Needed: the plate that holds the lower bearing of an upright swivelling bar. The datum is the swivel axis at the plate's underside, with y pointing away from the machine slide.

1. Bearing 20 × 37 × 9 mm, its upper face 20 mm above the datum. Its outer ring must be free to slide lengthways. A Ø24 shaft collar comes up to it from below.
2. Supporting arm, 40 mm wide and 20 mm thick, level with the underside: its end is at x = 10, its faces at y = -214 and -174. It has M6 threads in its end at y = -204 and -184. An M6 screw comes through it at x = -20, heading towards +y. All are 10 mm up. The arm's upright edge at (10, -174) is rounded to a 4 mm radius.
3. Threads from below: M5 at (±20, 21) and (±20, -49); M4 at (0, -90) and (0, -160); M3 at (-20, -20), (7.5, -39) and (7.5, -57).
4. A crank turns 2 mm above the bearing.
5. Radial load about 100 N. 60 plates a year.

The bearing's place relative to the arm is what counts, so outline and bearing seat are milled from one zero. The plate is 6061-T6, 20 mm thick and 60 mm wide, anodised.

The seat is Ø37 H7 and 9.5 mm deep for a 9 mm bearing. That leaves 0.5 mm under the ring for length errors. A Ø30 hole below lets the Ø24 collar through and leaves a 3.5 mm ledge.

A 40 × 40 mm notch takes the arm's end on two faces at right angles. Two M6 screws pull one face tight and a third pulls the other, so the joint squares itself. The notch's inner corner has a 3.5 mm radius for the cutter.

The M5 and M4 threads go right through, which is simpler to tap. The M3 ones are blind.

CAD program (CadQuery, mm):

```python
"""Lower plate."""

import cadquery as cq

PITCH = {2: 0.4, 3: 0.5, 4: 0.7, 5: 0.8, 6: 1}  # ISO coarse threads
CLEAR = {2: 2.4, 3: 3.4, 4: 4.5, 5: 5.5, 6: 6.6, 8: 9}  # ISO 273 medium
HEAD_ROOM = {3: 6, 4: 7.5, 5: 9, 6: 10.5}  # counterbores for ISO 4762
LEAD = 0.5  # lead-in chamfer of bores and spigots

PLATE_T, PLATE_W = 20, 60
FRONT = -214  # front faces of arms and plates
PLATE_END = 30
ARM_L = 430
ARM_W = 40
ARM_END = 10  # where the arm ends in its plate's notch
NOTCH_R = 3.5
LOWER_CHAMFER = 2
ARM_ROOT, ARM_BACK = ARM_END - ARM_L, FRONT + ARM_W
CORNER_X, CORNER_Y = 400, (10, 30)
PLATE_CLIP_Y = (-90, -160)
POSTS = [(x, y) for x in (-20, 20) for y in (21, -49)]
B6904 = (20, 37, 9)  # bore, outside, width
IDLER_FLOAT = 0.5  # the reducer locates the bar; the idler bearing slides in its H7 seat, so far off the floor
SENSOR_AT = (-20, -20)
VALVE_Y = -48
VALVE_SCREWS = [(7.5, 9), (7.5, -9)]


def tapped(mouths, m, length):
    """Blind tapped holes: the thread at its major diameter, then the core."""
    thread = mouths.circle(m / 2).extrude(length)
    core = mouths.circle((m - PITCH[m]) / 2).extrude(round(length + 3 * PITCH[m], 1))
    return thread.union(core)


def plate_blank(front_chamfer, end_chamfer):
    half = PLATE_W / 2
    return (
        cq.Workplane("XY")
        .polyline([(ARM_END, FRONT), (half, FRONT), (half, PLATE_END), (-half, PLATE_END), (-half, ARM_BACK), (ARM_END, ARM_BACK)])
        .close()
        .extrude(PLATE_T)
        .edges(cq.selectors.NearestToPointSelector((ARM_END, ARM_BACK, PLATE_T / 2)))
        .fillet(NOTCH_R)
        .edges(cq.selectors.NearestToPointSelector((half, FRONT, PLATE_T / 2)))
        .chamfer(front_chamfer)
        .edges("|Z")
        .edges(">Y")
        .chamfer(end_chamfer)
    )


top = cq.Workplane("XY", origin=(0, 0, PLATE_T))
side = cq.Workplane("YZ", origin=(PLATE_W / 2, 0, 0))

plate = (
    plate_blank(LOWER_CHAMFER, LOWER_CHAMFER)
    # bearing and shaft
    .copyWorkplane(top)
    .pushPoints([(0, 0)])
    .cboreHole(30, B6904[1], B6904[2] + IDLER_FLOAT)
    .faces(">Z")
    .edges(cq.selectors.RadiusNthSelector(-1))
    .chamfer(LEAD)
    # posts
    .copyWorkplane(top)
    .pushPoints(POSTS)
    .hole(5)
    # clips
    .copyWorkplane(top)
    .pushPoints([(0, y) for y in PLATE_CLIP_Y])
    .hole(4)
    # side
    .copyWorkplane(side)
    .pushPoints([(FRONT + y, PLATE_T / 2) for y in CORNER_Y])
    .cboreHole(CLEAR[6], HEAD_ROOM[6], 11, PLATE_W / 2 - ARM_END)
)

notch = cq.Workplane("ZX", origin=(ARM_ROOT + CORNER_X, ARM_BACK, PLATE_T / 2)).pushPoints([(0, 0)])
sensor = cq.Workplane("XY").pushPoints([SENSOR_AT])
valve = cq.Workplane("XY").pushPoints([(x, VALVE_Y + y) for x, y in VALVE_SCREWS])

result = (
    plate
    .cut(tapped(notch, 6, 13))
    .cut(tapped(sensor, 3, 7.5))
    .cut(tapped(valve, 3, 10))
)
```
